This part insulates and locates five plug contacts, 400 V and 100 A, that push onto live busbar tabs. Datum: inner face of the box's back plate, at the plug's centre; up is into the box.

- Blades 3 thick and 25 wide stand at (30.5, -38), (-30.5, -19), (30.5, 0), (-30.5, 19) and, for earth, (30.5, 38). Their shoulders, 36 wide, span 12 to 26 up; the earth blade's span 4 to 26.
- Jaws below are 15 across, and end 41 down, earth 49. Tabs 4 thick, running along x, reach up to 18 down.
- The plate's window is 96 x 63, plus 35 x 101 at x = 30.5.
- The busway has room for a 35 x 25 guard round each tab and a 20 x 28 key recess at (0, 15), 59 deep.
- A cover sits at 26 up, with 4.2 tapping screws at (-30.5, 0) and (30.5, ±19), ending 13 up. M4 fixings: (-30.5, ±38), (30.5, ±57).

Plugging takes about 130 N. 3,000 a year.

Live jaws, possible arcing and heat call for a thermoset that resists tracking: glass-filled polyester (BMC), compression moulded with 1° draft on its walls and no undercuts.

The base is a tray with a 3 mm floor and one tube round each contact. Below the plate the tubes become shrouds, 44 mm long and 52 for earth, so each ends 3 mm past its jaw. A slot through each shroud is 6 mm wide at the top and flares to 12 at the mouth, which leads a 4 mm tab in. The slot starts 16 down, 2 mm above the tab's top. A slot that started level with it, 18 down, would leave no gap: a box that hangs a few tenths low would rest its shrouds on the live tabs. The shroud walls thin from 3.5 mm at the root to about 2 at the tip, slightly less on earth.

The blades' shoulders drop into seats 37 x 3.2, 14 mm deep. The earth seat is 22 deep, so the earth blade cannot sit home in any other.

A hollow post, 18 x 26 and 56 long, fits the key recess. It reaches 4 mm past the longest shroud, so a reversed plug is stopped before a contact arrives. Its tip has a 4 mm chamfer to find the recess.

The model, in build123d:

```python
"""Plug base. A tray with one pocket a pole; shrouds and pilot post pass through the back plate."""

from build123d import *

BACK_T = 2
BACK = 54  # how far the pilot post reaches below the back plate
FLOOR = BACK + BACK_T
SKIN = 3
COLUMN = 30.5
BAR_PITCH = 19
BASE_H = 26
PLUG_WALL = 2.5
NOTCH, SHROUD, SHROUD_L, SHROUD_W, TAB_TOP = 14, 44, 34, 24, 18
NEUTRAL, L1, L2, L3, EARTH = POLES = [(COLUMN * (-1) ** k, BAR_PITCH * k) for k in range(-2, 3)]
PLUG_BOLTS = [(x, side * k * BAR_PITCH) for x, k in ((-COLUMN, 2), (COLUMN, 3)) for side in (-1, 1)]
COVER_SCREWS = [(-COLUMN, 0), (COLUMN, -BAR_PITCH), (COLUMN, BAR_PITCH)]
BLADE_W = 25
BLADE_T = 3
SHOULDER = 36
EARTH_LEAD = 8
ON = (Align.CENTER, Align.CENTER, Align.MIN)
CUT = Mode.SUBTRACT


def level(z):
    return Plane.XY.offset(z)


def downward(z):
    return Plane((0, 0, z), x_dir=(1, 0, 0), z_dir=(0, 0, -1))


def plug_outline(grow):
    with BuildSketch() as s:
        Rectangle(2 * COLUMN + 46 + 2 * grow, 4 * BAR_PITCH + 2 * grow)
        with Locations((COLUMN, 0)):
            Rectangle(46 + 2 * grow, 6 * BAR_PITCH + 2 * grow)
        fillet(s.vertices(), 2)
    return s.sketch


def pocket(plane, height):
    """The tube round one jaw."""
    with BuildPart() as p:
        with BuildSketch(plane):
            RectangleRounded(SHROUD_L, SHROUD_W, 4)
        extrude(amount=height, taper=1)
        with BuildSketch(plane):
            RectangleRounded(BLADE_W + 2, 17, 1)
        extrude(amount=height, taper=-1, mode=CUT)
    return p.part


def shroud(depth):
    """It reaches past the jaw's tips; its flared slot leads a busbar tab 4 thick between them."""
    side = [(3, 2 - TAB_TOP), (3.6, 4 - depth), (6, -depth)]  # starts 2 above the tab, for a box that hangs low
    with BuildPart() as p:
        add(pocket(downward(0), depth))
        with BuildSketch(Plane.YZ):
            Polygon(*side, *[(-y, z) for y, z in reversed(side)], align=None)
        extrude(amount=SHROUD_L, both=True, mode=CUT)
    return p.part


with BuildPart() as p:
    extrude(plug_outline(1), BASE_H, taper=1)
    with BuildSketch(), Locations((COLUMN + 23, 0)):
        RectangleRounded(12, 5 * BAR_PITCH, 2)  # foot
    extrude(amount=SKIN, taper=1)
    with BuildSketch(level(SKIN)):
        add(plug_outline(-PLUG_WALL))
    extrude(amount=BASE_H, taper=-1, mode=CUT)
    with BuildSketch():
        with Locations(*PLUG_BOLTS, *COVER_SCREWS):
            Circle(5.5)
    extrude(amount=BASE_H, taper=1)
    with Locations(*POLES):
        Box(SHROUD_L - 4, SHROUD_W - 4, SKIN, align=ON, mode=CUT)
    for pole in POLES:
        lead = EARTH_LEAD * (pole == EARTH)
        with Locations(pole):
            add([pocket(level(0), BASE_H), shroud(SHROUD + lead)])
        with BuildSketch(level(BASE_H - NOTCH - lead)), Locations(pole):
            Rectangle(SHOULDER + 1, BLADE_T + 0.2)  # seat of the blade's shoulders
        extrude(amount=NOTCH + lead, taper=-1, mode=CUT)
    for inset, top, mode in ((0, 0, Mode.ADD), (SKIN, SKIN, CUT)):
        with BuildSketch(downward(top)), Locations((0, 15)):
            RectangleRounded(18 - 2 * inset, 26 - 2 * inset, 6 - inset)  # pilot post, off centre to polarise
        extrude(amount=FLOOR - inset, taper=1, mode=mode)
    chamfer(p.edges().group_by(Axis.Z)[0], 4)
    with BuildSketch():
        with Locations(*PLUG_BOLTS):
            Circle(4.5 / 2)
    extrude(amount=BASE_H, taper=-0.5, mode=CUT)
    with BuildSketch(downward(BASE_H)), Locations(*COVER_SCREWS):
        Circle(3.6 / 2)
    extrude(amount=14.5, taper=0.5, mode=CUT)

result = p.part
```
